A table-top robot arm of 21 kg, carrying up to 6 kg, stands on a plate between its cast base and the bench. Measured from the shoulder axis, with y to the rear, four M8 x 25 bolts pass the base's 8.5 mm flanges and this plate into the bench at x ±75, y -45 and 105. Two 6 mm dowels at (0, -35) and (0, 115) locate the base. The plate must also stay on when the robot is lifted off the bench, held by M4 threads in the base's 7 mm floor at (±45, -30) and (±45, 60). Nothing may stand proud of the underside. The shoulder drive twists the joint with up to 135 N m. The hall is dry but dusty; 500 are needed a year.

The plate must be flat, stiff and cheap, and all its features are holes, so I laser cut it from S235 and paint it. The bolts set the thickness: 25 mm less the 8.5 mm flange and 7.94 mm of plate leaves 8.6 mm in the bench, about one bolt diameter.

The outline is 194 x 207 mm, reaching 106 mm to one side of the axis and 88 to the other. That leaves at least 8 mm of steel between a 9 mm bolt hole and the edge.

The dowel holes are reamed to 5.97 mm, so the pins press in and stay with the plate. The M4 screws enter from below. Their counterbores, 8 mm wide and 4.5 deep, sink the 4 mm heads below the bench face and leave 3.4 mm of plate under them.

CAD program (FreeCAD, mm):

```python
"""Foot plate."""

import FreeCAD as App
import Part
from FreeCAD import Vector

CLEAR = {3: 3.4, 4: 4.5, 5: 5.5, 8: 9}
DOWEL_FIT = 0.03
FOOT_X, FOOT_Y, FOOT_T = (-106, 88), (-73, 134), 7.94
BASE_BOLT = 8
FOOT_SCREWS, FOOT_SINK = [(x, y) for x in (-45, 45) for y in (-30, 60)], (8, 4.5)  # from below, they keep the plate on a robot that is lifted
BASE_DOWELS, BASE_DOWEL = [(0, -35), (0, 115)], (6, 12)
BOLT_SQUARE, BOLT_FRONT = 150, -45
BASE_BOLTS = [(s * BOLT_SQUARE / 2, BOLT_FRONT + y) for s in (-1, 1) for y in (0, BOLT_SQUARE)]


def hole(shape, d, z0, z1, at):
    return shape.cut([Part.makeCylinder(d / 2, z1 - z0, Vector(x, y, z0)) for x, y in at])


plate = Part.makeBox(FOOT_X[1] - FOOT_X[0], FOOT_Y[1] - FOOT_Y[0], FOOT_T, Vector(FOOT_X[0], FOOT_Y[0], 0))
plate = plate.makeFillet(2, [e for e in plate.Edges if e.BoundBox.ZLength > FOOT_T / 2])
plate = hole(plate, CLEAR[BASE_BOLT], 0, FOOT_T, BASE_BOLTS)
plate = hole(plate, BASE_DOWEL[0] - DOWEL_FIT, 0, FOOT_T, BASE_DOWELS)
plate = hole(plate, CLEAR[4], 0, FOOT_T, FOOT_SCREWS)
plate = hole(plate, FOOT_SINK[0], 0, FOOT_SINK[1], FOOT_SCREWS)

result = plate
Part.show(result)
```
